This link of a welding robot joins the hollow shaft of its roll joint to the wrist's gear unit. Sizes run forward from the roll bearing's front face, on the roll axis. The shaft enters 6.5 mm with an 80 mm spigot and brings nine M6 screws and a 5 mm dowel on a 32.5 mm radius. On the same radius, at the right, two 10.2 mm bushes bring in the motors' leads, 10.5° above and below level. A 90 mm sealing track is needed inside a fixed drum that ends at 13 mm. The gear unit's flat face lies at 332 mm, with five M5 screws and two 5 mm dowels 35.5 to 105 mm to the right. Two 42 mm square motors reach back from it by 151 mm with their plugs, 64 and 68 mm to the right, 22 mm above and below the axis. A welding hose needs a 50 mm way along the axis and must bend freely before the wrist joint at 470 mm, which swings ±140°. The torch sensor's lead passes from the motors' side to the hose's through an M8x1 socket at 140 mm. Peak bending is 612 N m, in spatter. Yearly need: 5,000.

Motors and hose lie side by side, so the link is a box beam on the right with a hose tunnel cast on to its left. The tunnel stops at 250 mm. That leaves the hose 220 mm of free length to follow the wrist.

A thin, closed shape like this suits a cored gravity die casting in A356 at 5,000 a year. Most walls are 5.5 mm. The root is 30 mm deep with its hub, which gives the nine screws their thread. A wall across the tunnel near the root, and another between hose and motors, keep spatter out of the motors' bay, but only with a liner for the hose: a tube of 50 mm bore, 52 mm outside and 71 mm long, bonded into the root and the first wall. Without it, the hose's bore lies open to the bay for 40 mm between the two.

The plugs need a hand, so the outer side has a 166 x 56 mm window with a milled seat for a cover. Bending there is low even at the joint's peak. Rolled by a quarter turn, the link bends about its weak axis, with the window in one flange: 612,000 × 42.5 / 0.92 million = 28 MPa. The hub is milled to 90 mm and takes a thin steel sleeve as the seal's track, since a lip would wear the aluminium. Besides the hub, only the front face and the cover seat are milled.

CAD program (build123d, mm):

```python
"""Forearm.

x runs forward along the roll axis, y to the left and z up. The origin lies 170 mm behind the roll bearing's front face.
PLATE_BACK, CASE_BACK and the wrist's screws and dowels count x from the wrist joint, which lies at x = 640.
"""

import math
from dataclasses import dataclass, replace
from functools import cache
from build123d import *

X, Y, Z = Vector(1, 0, 0), Vector(0, 1, 0), Vector(0, 0, 1)
FOREARM_LENGTH = 640
FORWARD = Location(Plane.YZ)
DRAFT, STOCK, LEAD = 1, 3, 0.5  # castings' draft and machining stock; lead-in chamfer
INNER_NIP = 0.5  # the gap between the hollow shaft's end and the pilot's floor, so that the hub bears on the bearing's inner ring alone; each length that sets it is held to 0.05
PITCH = {3: 0.5, 4: 0.7, 5: 0.8, 6: 1, 8: 1.25, 10: 1.5, 12: 1.75, 16: 2}
CLEARANCE = {3: 3.4, 4: 4.5, 5: 5.5, 6: 6.6, 8: 9, 10: 11, 16: 18}
COUNTERBORE = {3: 6.5, 4: 8, 5: 10, 6: 11, 8: 14, 10: 17, 16: 32}


def plan(z):
    """The plane at height z; its points are (x, y)."""
    return Plane.XY.offset(z)


def side(y):
    """The plane at y; its points are (x, z)."""
    return Plane.XZ.offset(-y)


def across(x):
    """The plane at x; its points are (y, z)."""
    return Plane.YZ.offset(x)


def polar(radius, angle, centre=(0, 0)):
    return centre[0] + radius * math.cos(math.radians(angle)), centre[1] + radius * math.sin(math.radians(angle))


def oblong(u0, u1, v0, v1):
    return [(u0, v0), (u1, v0), (u1, v1), (u0, v1)]


def round_about(radius, centre=(0, 0)):
    """A circle, as a square whose corners are rounded right through."""
    return [(*p, radius) for p in oblong(centre[0] - radius, centre[0] + radius, centre[1] - radius, centre[1] + radius)]


def mirrored(points):
    """Points with v >= 0, followed by their mirror image."""
    return [*points, *((p[0], -p[1], *p[2:]) for p in reversed(points) if p[1])]


def on(plane, points):
    return tuple(plane.from_local_coords(Vector(*p)) for p in points)


def corners(points, radius=0):
    """Start, middle and end of each corner's arc. A point may bring its own radius."""
    arcs, spots = [], [Vector(*p[:2]) for p in points]
    for k, here in enumerate(spots):
        r = points[k][2] if len(points[k]) > 2 else radius
        back, ahead = (spots[k - 1] - here).normalized(), (spots[(k + 1) % len(spots)] - here).normalized()
        half = math.radians(back.get_angle(ahead)) / 2
        leg = r / math.tan(half)
        arcs.append((here + back * leg, here + (back + ahead).normalized() * (r / math.sin(half) - r), here + ahead * leg) if r else (here,) * 3)
    return arcs


def outline(plane, points, radius=0):
    """A sketch through the points, with rounded corners."""
    arcs, edges = [[plane.from_local_coords(p) for p in arc] for arc in corners(points, radius)], []
    for (start, middle, end), following in zip(arcs, arcs[1:] + arcs[:1]):
        if (end - start).length > 1e-6:
            edges.append(Edge.make_three_point_arc(start, middle, end))
        if (following[0] - end).length > 1e-6:
            edges.append(Edge.make_line(end, following[0]))
    return Face(Wire(edges))


def prism(plane, points, near, far, radius=0, mode=Mode.ADD):
    """Extrudes an outline from near to far, both measured along the plane's normal."""
    extrude(outline(plane.offset(near), points, radius), far - near, dir=plane.z_dir, mode=mode)


def rod(plane, diameter, near, far, at=((0, 0),), mode=Mode.ADD):
    with Locations([Location(plane) * Pos(*p, (near + far) / 2) for p in at]):
        Cylinder(diameter / 2, abs(far - near), mode=mode)


def spun(points, place=Location(), mode=Mode.ADD):
    """Revolves a half section of (radius, z) about the z axis of place."""
    revolve(place * outline(Plane.XZ, points), Axis(place), mode=mode)


def lump(parting, points, near, far, radius=4, edge=0, within=None):
    """Part of a casting: an outline on the parting plane, drawn with draft to near and far.
    edge rounds both ends; within is a second view that trims it."""
    with BuildPart() as part:
        faces = [outline(parting, points[::way], radius + max(-near, far) * math.tan(math.radians(DRAFT))) for way in (1, -1)]
        for depth in filter(None, (near, far)):
            extrude(next(face for face in faces if face.normal_at().dot(parting.z_dir) * depth > 0), abs(depth), taper=DRAFT)
        if edge:
            ends = part.faces().filter_by(parting).sort_by(Axis(parting.origin, parting.z_dir))
            fillet([e for end, depth in ((ends[0], near), (ends[-1], far)) if depth for e in end.edges()], edge)
        if isinstance(within, Face):
            extrude(within, 800, both=True, mode=Mode.INTERSECT)
        elif within:
            add(within, mode=Mode.INTERSECT)
    return part.part


def between(*sections):
    with BuildPart() as part:
        loft(sections, ruled=True)
    return part.part


@dataclass(frozen=True, eq=False)
class Holes:
    """Like holes: their mouths, the way these look, and (diameter, depth) steps, the widest first."""
    name: str
    at: tuple
    out: Vector
    steps: tuple
    fits: tuple = ()  # diameters that are H7
    pitch: float = 0  # the first step is a thread
    lead: float = 0
    above: float = 0  # the hole runs on so far outward, through whatever stands there

    def moved(self, place):
        return replace(self, at=tuple((place * Pos(p)).position for p in self.at), out=(place * Pos(self.out)).position - place.position)

    def places(self):
        return [Location(Plane(p, z_dir=self.out)) for p in self.at]

    def threads(self):
        d, depth = self.steps[0]
        return [{"male": False, "d": d, "pitch": self.pitch, "from": list(p), "to": list(p - self.out * depth)} for p in self.at]


def bore(name, at, out, *steps, fits=(), above=0):
    return Holes(name, (Vector(at),), out, steps, fits, lead=LEAD, above=above)


def tapped(name, at, out, d, depth, pitch=None, through=False):
    pitch = pitch or PITCH[d]
    return Holes(name, tuple(at), out, ((d, depth),) if through else ((d, depth), (d - pitch, depth + math.ceil(3.5 * pitch) / 2)), pitch=pitch)


def zero_mark(at, out):
    """A drilled dot. Those of two links stand in line when their axis is at zero, which tells the motor's turn; its encoder gives the rest."""
    return Holes("zero mark", (Vector(at),), out, ((2.5, 2),), above=1.5)


def drill(*patterns):
    for holes in patterns:
        r = holes.steps[0][0] / 2
        section = [(0, holes.above)] + [(r + holes.lead, holes.above)] * bool(holes.above) + [(r + holes.lead, 0)] + [(r, -holes.lead)] * bool(holes.lead)
        for k, (d, depth) in enumerate(holes.steps):
            if k:
                top, lead = holes.steps[k - 1][1], holes.lead * (d in holes.fits)
                section += [(d / 2 + lead, -top)] + [(d / 2, -top - lead)] * bool(lead)
            section.append((d / 2, -depth))
        with BuildPart(mode=Mode.PRIVATE) as tool:
            spun(section + [(0, -holes.steps[-1][1])])
        add([Location(Plane(p, z_dir=holes.out)) * tool.part.solid() for p in holes.at], mode=Mode.SUBTRACT)


@dataclass(frozen=True)
class Screws:
    """Like cap screws: where their heads bear, the way these look, and the grip down to the thread."""
    name: str
    at: tuple
    out: Vector
    d: int
    length: float
    grip: float

    moved, places = Holes.moved, Holes.places

    def through(self, sunk=0, above=0):
        """Clearance holes, counterbored by sunk."""
        steps = ((COUNTERBORE[self.d], sunk),) * bool(sunk) + ((CLEARANCE[self.d], sunk + self.grip),)
        return Holes(self.name, tuple(p + self.out * sunk for p in self.at), self.out, steps, above=above)

    def from_behind(self, depth=None):
        return Holes(self.name, tuple(p - self.out * self.grip for p in self.at), -self.out, ((CLEARANCE[self.d], depth or self.grip),))

    def tapped(self, through=0):
        depth = through or self.length - self.grip + math.ceil(3 * PITCH[self.d]) / 2
        return tapped(self.name, [p - self.out * self.grip for p in self.at], self.out, self.d, depth, through=bool(through))


@dataclass(frozen=True)
class Dowels:
    """ISO 2338 pins across a joint face: pressed into the piece behind it, and standing out of it."""
    name: str
    at: tuple
    out: Vector
    d: int
    length: float

    moved = Holes.moved

    def places(self):
        return [Location(Plane(p - self.out * self.length / 2, z_dir=self.out)) for p in self.at]

    def holes(self, way=1, depth=None):
        return Holes(self.name, self.at, self.out * way, ((self.d, depth or self.length / 2 + 1),), fits=(self.d,), lead=0.3)

    def room(self, way=1, depth=None):
        """Beside a pilot, a pin only clocks the second piece, and has play in it."""
        return Holes(self.name, self.at, self.out * way, ((self.d + 0.2, depth or self.length / 2 + 1),), lead=0.3)

    def slip(self, depth=None):
        """A reamed sliding fit in the second piece, where that must come back to the same angle."""
        return replace(self, d=self.d + 0.05).holes(-1, depth)


@dataclass(frozen=True)
class Seat:
    """A milled face: an outline in a plane, the way it looks, and how much may stand on it. A walled seat keeps the metal round it."""
    name: str
    plane: Plane
    out: Vector
    points: list
    height: float = STOCK + 1
    walled: bool = False
    corner: float = 0


def mill(*seats):
    for seat in seats:
        extrude(outline(seat.plane, seat.points, seat.corner), seat.height, dir=seat.out, mode=Mode.SUBTRACT)


@dataclass(frozen=True)
class Spigot:
    """A milled spigot about z of place: it stands on a face of that width, and ends lower down."""
    name: str
    d: float
    face: float
    end: float
    place: Location = None
    width: float = 22

    @property
    def out(self):
        return -Plane(self.place or Location()).z_dir

    def cut(self):
        r, end = self.d / 2, self.end
        spun([(r - LEAD, end - 6), (r - LEAD, end), (r, end + LEAD), (r, self.face), (r + self.width, self.face), (r + self.width, end - 6)], self.place or Location(), Mode.SUBTRACT)


HOSE_BORE = 50
HUB_FACE = 170
HUB_D = 90
HUB_PILOT = 7
SHAFT4_START = 120
SHAFT4_END = HUB_FACE + HUB_PILOT - INNER_NIP
LEAD_RADIUS = 32.5
LEAD_ANGLES = (169.5, 190.5)
LEAD_HOLE = 10.5
ROOT_SCREWS = Screws("forearm screws", on(plan(SHAFT4_START), [polar(LEAD_RADIUS, a) for a in range(-120, 121, 30)]), -Z, 6, 70, SHAFT4_END + INNER_NIP - SHAFT4_START)
ROOT_DOWEL = Dowels("forearm dowel", on(plan(SHAFT4_END + INNER_NIP), [polar(LEAD_RADIUS, 15)]), -Z, 5, 12)
LEAD_SPOTS = [polar(LEAD_RADIUS, a) for a in LEAD_ANGLES]
ROOT_FACE, ROOT_WALL, COLLAR_END, GUARD_END, BEAM_END, BULKHEAD = 186, 14, 230, 420, 502, 18
BEAM_HALF, BEAM_INNER, BEAM_OUTER, BEAM_WALL, LUG_OUTER = 50, -29, -100, 5.5, -111
GUARD_ROWS = ((COLLAR_END - 5, 14, 47, 17), (GUARD_END + 2, 19, 33, 35))  # x, y where the top ends, y of the flank, its half height
PARTITION, BAY_OUTER = (240, 248), -91.5  # a liner takes the hose through the root to this wall, and so shuts the motors' bay
HOSE_LINER = (HOSE_BORE, HOSE_BORE + 2, PARTITION[1] - HUB_FACE - HUB_PILOT)
HATCH_SEAT = -97.5
HATCH_THICK = 2.5
HATCH_SCREWS = Screws("forearm cover screws", on(side(HATCH_SEAT - HATCH_THICK), [(x, z) for x in (291, 381, 471) for z in (-33, 33)]), -Y, 4, 10, HATCH_THICK)
WALL_THREAD = 8
WALL_SOCKET_AT = Location(Plane((310, BEAM_INNER - BEAM_WALL, 20), x_dir=-X, z_dir=-Y))
AT_CENTRE = Pos(X=FOREARM_LENGTH)
PLATE_BACK, CASE_BACK, CASE_FLANGE, CASE_LUG = BEAM_END - FOREARM_LENGTH, -116, 8, 23
WRIST_SCREWS = [Screws("wrist screws", on(across(CASE_BACK + thick), mirrored(spots)), X, 5, length, CASE_BACK + thick - PLATE_BACK)
                for thick, length, spots in ((CASE_FLANGE, 40, [(-35.5, 40), (-35.5, 0)]), (CASE_LUG, 55, [(-105, 27)]))]
WRIST_DOWELS = Dowels("wrist dowels", on(across((PLATE_BACK + CASE_BACK) / 2), [(-35.5, 20), (-104.5, 4)]), X, 5, 36)


def wrist_dowel_holes(x, out, depth):
    return Holes(WRIST_DOWELS.name, tuple(Vector(x, p.Y, p.Z) for p in WRIST_DOWELS.at), out, ((WRIST_DOWELS.d, depth),), (WRIST_DOWELS.d,), lead=0.3)


FOREARM_SEATS = [Seat("hub face", across(HUB_FACE), -X, round_about(52)), Seat("wrist face", across(BEAM_END), X, oblong(-115, -25, -54, 54)),
                 Seat("cover seat", side(HATCH_SEAT), -Y, oblong(281.5, 480.5, -39.5, 39.5), 4, True, 10)]
FOREARM_HUB = Spigot("hub", HUB_D, ROOT_FACE - 1, HUB_FACE, FORWARD)
FOREARM_HOLES = [*(h.moved(FORWARD) for h in (bore("pilot and hose bore", (0, 0, HUB_FACE), -Z, (80, HUB_PILOT), (HOSE_LINER[1] + 0.2, PARTITION[1] - HUB_FACE), fits=(80,)), ROOT_SCREWS.tapped(), ROOT_DOWEL.room(),
                                              Holes("leads", on(plan(HUB_FACE + HUB_PILOT), LEAD_SPOTS), -Z, ((LEAD_HOLE, 28),)))),
                 *(screws.tapped().moved(AT_CENTRE) for screws in WRIST_SCREWS), wrist_dowel_holes(BEAM_END, X, 8), HATCH_SCREWS.tapped(8),
                 tapped("sensor socket", [Z * 0], Z, WALL_THREAD, BEAM_WALL, 1, True).moved(WALL_SOCKET_AT)]
FOREARM_MARK = zero_mark((ROOT_FACE + 6, 0, -BEAM_HALF), -Z)


def guard_section(x, top, flank, flat, wall=0):
    crown = 1.3 * flat * math.tan(math.radians(DRAFT))
    return outline(across(x), mirrored([(flank - wall + crown, 0), (flank - wall, flat - wall / 2, 9), (top - wall / 2, BEAM_HALF - wall, 9), (BEAM_INNER if wall else BEAM_INNER - 6, BEAM_HALF - wall, wall)]))


@cache
def forearm_casting():
    def part(points, half, *sizes, **more):
        return lump(Plane.XY, points, -half, half, *sizes, **more)

    root, end = ROOT_FACE - 0.5, BEAM_END + STOCK + 0.5
    with BuildPart() as hub:
        rod(Plane.YZ, HUB_D + 2 * STOCK, HUB_FACE - 9, ROOT_FACE + 5)
    with BuildPart() as forearm:
        add(part([(root, -85), (270, BEAM_OUTER), (end, BEAM_OUTER), (end, BEAM_INNER + 0.5), (root, BEAM_INNER + 0.5)], BEAM_HALF, 3,
                 within=outline(Plane.YZ, mirrored([(0, 60), (-83, 60), (-113, 30)]))))
        add(part(oblong(ROOT_FACE + 10, GUARD_END, -60, 80), 60, within=between(*(guard_section(*row) for row in GUARD_ROWS))))
        add(part(oblong(root, COLLAR_END, -60, 80), 60, within=between(*(guard_section(x, 18, 52, 20) for x in (ROOT_FACE - 5, COLLAR_END + 5)))))
        add(part(oblong(BEAM_END - BULKHEAD, end - 0.3, LUG_OUTER, -90), 36, 3, 2))  # lug for the wrist's screws
        add(part(oblong(HUB_FACE - STOCK - 0.5, ROOT_FACE + 9, -60, 60), 60, within=hub.part))
    return forearm.part


@cache
def forearm_room():
    inner, half, start, end = BEAM_INNER - BEAM_WALL, BEAM_HALF - BEAM_WALL, ROOT_FACE + ROOT_WALL, BEAM_END - BULKHEAD
    with BuildPart() as room:
        prism(Plane.XY, [(start, -78), (272, BAY_OUTER), (end, BAY_OUTER), (end, inner), (start, inner)], -half, half, 4)
        prism(Plane.YZ, oblong(BAY_OUTER + 0.8, -41.2, -half + 0.2, half - 0.2), end - 6, BEAM_END + 35, 3)
        prism(Plane.XZ, oblong(298, 464, -28, 28), 80, 130, 10)
        prism(Plane.XZ, oblong(start + 0.5, PARTITION[0] - 1, -26, 26), 20, 45, 6)
        loft([guard_section(x, *row[1:], BEAM_WALL) for x, row in ((start + 1, GUARD_ROWS[0]), (COLLAR_END, GUARD_ROWS[0]), (GUARD_END + 2, GUARD_ROWS[1]))], ruled=True)
        prism(Plane.YZ, oblong(BEAM_INNER - 1, 60, -60, 60), *PARTITION, mode=Mode.SUBTRACT)
        rod(Plane.YZ, HOSE_BORE - 2 * STOCK, HUB_FACE - 35, PARTITION[1] + 5)
    return room.part


@cache
def make_forearm():
    with BuildPart() as forearm:
        add(forearm_casting())
        add(forearm_room(), mode=Mode.SUBTRACT)
        mill(*FOREARM_SEATS)
        FOREARM_HUB.cut()
        drill(*FOREARM_HOLES, FOREARM_MARK)
    return forearm.part


result = make_forearm()
```
